An axial fan draws air through a finned condenser block. One part must carry the fan and duct the air from block to fan; 2,500 are needed a year.

Datum: the fan's axis, and the plane of the block's two side flanges facing the fan.
- Fan: 180 mm square, 172 mm bore, 1.7 kg, with M4 threads at ±76 mm both ways. Its screws can only be driven from the block's side.
- Flanges: they take 4.2 mm tapping screws at ±107 mm sideways and ±72 mm up and down, and reach 114 mm from the axis.
- Block: 200 mm high, from 24 to 88 mm in front of the datum plane. Its sides are already closed.
- Room: 240 mm wide; a frame stands 90 mm in front of the datum plane.
- Indoor air, some dust, constant slight vibration.

Since the block's sides are closed, only the back, top and bottom are missing. A single U of sheet supplies all three with two bends. It is laser cut and folded from 1.5 mm galvanised steel, which needs no paint indoors.

The back wall lies on the flanges and has a 172 mm hole to match the fan's bore. The 24 mm between wall and fins lets air from the block's corners reach the round opening. Top and bottom run 88 mm forward, level with the front of the fins and 2 mm short of the frame. They stand 203 mm apart inside, which clears the block by 1.5 mm above and below.

The wall is 228 mm wide, to cover the flanges. Fan holes are 4.5 mm, a normal clearance for M4. The four flange holes are 5.2 mm for 4.2 mm screws, because bent flanges scatter more than cut holes. The fan is screwed on before the shroud goes over the block.

The model, in FreeCAD:

```python
"""Shroud.

x runs forward from fan to block, z up. The flanges' plane is x = 352; the fan's axis is y = 0, z = 145.
"""

import FreeCAD as App
import Part
from FreeCAD import Vector

SHEET_T = 1.5
M4_CLEAR = 4.5
M4_WIDE = 5.2
CONDENSER_X, CONDENSER_Z, SHROUD_X, END_FLANGE = 408, 145, 352, 18
FIN = (64, 200)
FIN_T = 0.2
FIN_PITCH = 3.2
FINS = 61
FIN_STACK = (FINS - 1) * FIN_PITCH + FIN_T
CONDENSER_HALF = FIN_STACK / 2
CONDENSER_SCREWS = [(y, CONDENSER_Z + z) for y in (-107, 107) for z in (-72, 72)]
FAN_BORE = 172
FAN_SCREWS = [(y, CONDENSER_Z + z) for y in (-76, 76) for z in (-76, 76)]
CENTRE = [(0, CONDENSER_Z)]


def rounded_block(rear, front, half, low, high, radius):
    """Block with its two rear edges along Y rounded."""
    block = Part.makeBox(front - rear, 2 * half, high - low, Vector(rear, -half, low))
    edges = [
        e for e in block.Edges
        if abs(e.CenterOfMass.x - rear) < 0.01 and abs(e.CenterOfMass.y) < 0.01
    ]
    return block.makeFillet(radius, edges)


def folded(rear, front, half, low, high, t):
    """Sheet bent round two outside corners; the inside radius is one thickness."""
    outside = rounded_block(rear, front, half, low, high, 2 * t)
    inside = rounded_block(rear + t, front + 1, half + 1, low + t, high - t, t)
    return outside.cut(inside)


def holes(x, d, spots, reach=2):
    return [
        Part.makeCylinder(d / 2, 2 * reach, Vector(x - reach, y, z), Vector(1, 0, 0))
        for y, z in spots
    ]


rear, front, half = SHROUD_X - SHEET_T, CONDENSER_X + FIN[0] / 2, CONDENSER_HALF + END_FLANGE
low, high = (CONDENSER_Z + s * (FIN[1] / 2 + 2 * SHEET_T) for s in (-1, 1))
part = folded(rear, front, half, low, high, SHEET_T)
part = part.cut(
    holes(rear, FAN_BORE, CENTRE)
    + holes(rear, M4_CLEAR, FAN_SCREWS)
    + holes(rear, M4_WIDE, CONDENSER_SCREWS)
)

result = part.removeSplitter()
Part.show(result)
```
